Two arms carry a sweeper's roller brush, one at each end, and this shaft makes them lift together. From its middle, flanged bushes of 20 mm bore begin 318 mm out and end 328 mm out on both sides, and the 8 mm thick laser-cut arms follow from 331 mm, each kept on by an M8 end bolt and washer. An actuator pushes with 1,000 N on a pair of cranks fixed to the shaft 105 mm left of the middle, 110 mm from its axis; one arm may jam and take the whole torque, the place is wet and gritty, and 200 are needed a year.

If the arms didn't turn as one, the roller would skew. A key has little to hold in an 8 mm plate, whereas a laser cuts a square hole at no extra cost, so each end gets a 15 mm square.

The torque is 1,000 N × 0.11 m = 110 N m. All of it in one square gives about 165 MPa of shear, counting the tapped hole inside. S355 yields in shear at about 205 MPa, and S235 at only 136, so the better steel is needed.

Between the bushes the shaft is 25 mm bar. The actuator bends it with 144 N m, which makes 94 MPa. The journals are turned to 19.95 mm to run in the bushes, and their shoulders leave 0.5 mm of end play a side. The ends stop 0.5 mm short of the arms' outer faces, so that the washers clamp the arms and not the shaft. Zinc plating keeps rust off.

The part in CadQuery (millimetres):

```python
"""Cross shaft."""

import cadquery as cq

SIDES = (1, -1)
RUN_PLAY = 0.05  # comes off a pin or journal that runs in a bush
END_PLAY = 1  # of the shaft between its two bushes, half at each shoulder
SHAFT_D = 20
ROLLER_BAR = 25
TUNNEL_X = 316
TUNNEL_T = 4
ARM_X = 331
ARM_T = 8
SQUARE = 15


def turned(profile):
    """Revolves a half section (radius, z) about z."""
    return cq.Workplane("XZ").polyline(profile).close().revolve(360, (0, 0, 0), (0, 1, 0))


TUNNEL_OUT = TUNNEL_X + TUNNEL_T


def tapped_ends(body, end):
    for s in SIDES:
        face = cq.Workplane("XY", origin=(0, 0, s * end))
        body = body.cut(face.circle(8 / 2).extrude(-s * 18))
        body = body.cut(face.circle(6.8 / 2).extrude(-s * 23))
    return body


r, journal, shoulder, end = ROLLER_BAR / 2, (SHAFT_D - RUN_PLAY) / 2, TUNNEL_OUT - 2 - END_PLAY / 2, ARM_X + ARM_T - 0.5
half = [(r, shoulder), (journal, shoulder), (journal, end - 0.5), (journal - 0.5, end), (0, end)]
shaft = turned([*half, *((a, -b) for a, b in reversed(half))])
shaft = tapped_ends(shaft, end)
for s in SIDES:
    around_square = (
        cq.Workplane("XY", origin=(0, 0, s * ARM_X))
        .rect(2 * r, 2 * r)
        .rect(SQUARE, SQUARE)
        .extrude(s * (end - ARM_X))
    )
    shaft = shaft.cut(around_square)

result = shaft
```
